Four light fibres in a prosthetic forearm must each face their own LED and stay there. Design the piece that does it; we need five a year.

Datum: the underside of the LED board, midway along the LED row, Z toward the LEDs. The board is 1.6 mm thick. The LEDs stand on it in a row along X at a 5.2 mm pitch: 3 mm in diameter and 5.2 high, with a flange 3.8 across and 1 high.

Two 2.2 mm screws at X ±16.5 come through the board into lugs of the forearm. The lugs' faces lie 2 mm above the board, and between them 26 mm is free along X.

The fibres are acrylic, 2 mm in diameter, arrive along Z and are glued in. Their ends should come within half a millimetre of the LEDs. Loads are only the fibres' own springiness. Dry, up to 35 °C.

What counts is that each fibre lines up with its LED, so one stepped bore guides both. It starts 4.2 mm wide for the LED's flange and continues at 3.3 round its body up to 5.4 mm above the board. A short cone then leads to 2.2 mm for the fibre. The LED ends at 5.2, so the fibre can end about 0.2 mm from it.

The block is 11 mm high above the board, which gives nearly 5 mm of bore to glue each fibre in. It is 23 mm long, so it passes between the lugs, and 6.4 wide. At the flanges 1 mm of wall remains between neighbours.

Two ears, 2 mm thick, fill the gap between board and lugs. The screws that hold the board clamp them too, through 2.5 mm holes, so no extra fastener is needed.

It is printed solid in PETG with the bores upright, which keeps them round and free of support.

CAD program (OpenSCAD, mm):

```openscad
// Fibre holder. Holds the end of a fibre against each LED

$fn = 96;

BOARD_T = 1.6;
BOARD_HOLE = 2.5;
LIGHT_HOLES = [16.5, 0];
LED_PITCH = 5.2;
HOLDER_H = 11;
HOLDER_EAR = 2;
FIBRE_D = 2;
PLAY = 0.2;
WIDTH = 6.4;
eps = 0.01;

LEDS = [for (k = [0:3]) [(k - 1.5) * LED_PITCH, LIGHT_HOLES[1], BOARD_T]];  // on the light board
HOLDER_SCREWS = [for (side = [1, -1]) [side * LIGHT_HOLES[0], LIGHT_HOLES[1], BOARD_T]];  // on the light board

module slot(length, d) {
    hull()
        for (side = [1, -1])
            translate([side * length / 2, 0])
                circle(d = d);
}

// Room for an LED, with a cone that leads up to the fibre's hole.
module led_bore() {
    led_r = 3.3 / 2;
    fibre_r = (FIBRE_D + PLAY) / 2;
    cone_h = 0.8 * (led_r - fibre_r) / (led_r - FIBRE_D / 2);
    rotate_extrude()
        polygon([
            [0, -eps],
            [4.2 / 2, -eps],
            [4.2 / 2, 1.2],
            [led_r, 1.2],
            [led_r, 5.4],
            [fibre_r, 5.4 + cone_h],
            [fibre_r, HOLDER_H + eps],
            [0, HOLDER_H + eps]
        ]);
}

module holder() {
    difference() {
        translate([0, LIGHT_HOLES[1], BOARD_T]) {
            linear_extrude(HOLDER_EAR)
                slot(2 * LIGHT_HOLES[0], WIDTH);
            linear_extrude(HOLDER_H)
                slot(3 * LED_PITCH + 1, WIDTH);
        }
        for (place = LEDS)
            translate(place)
                led_bore();
        for (place = HOLDER_SCREWS)
            translate(place - [0, 0, eps])
                cylinder(d = BOARD_HOLE, h = HOLDER_EAR + 2 * eps);
    }
}

holder();
```
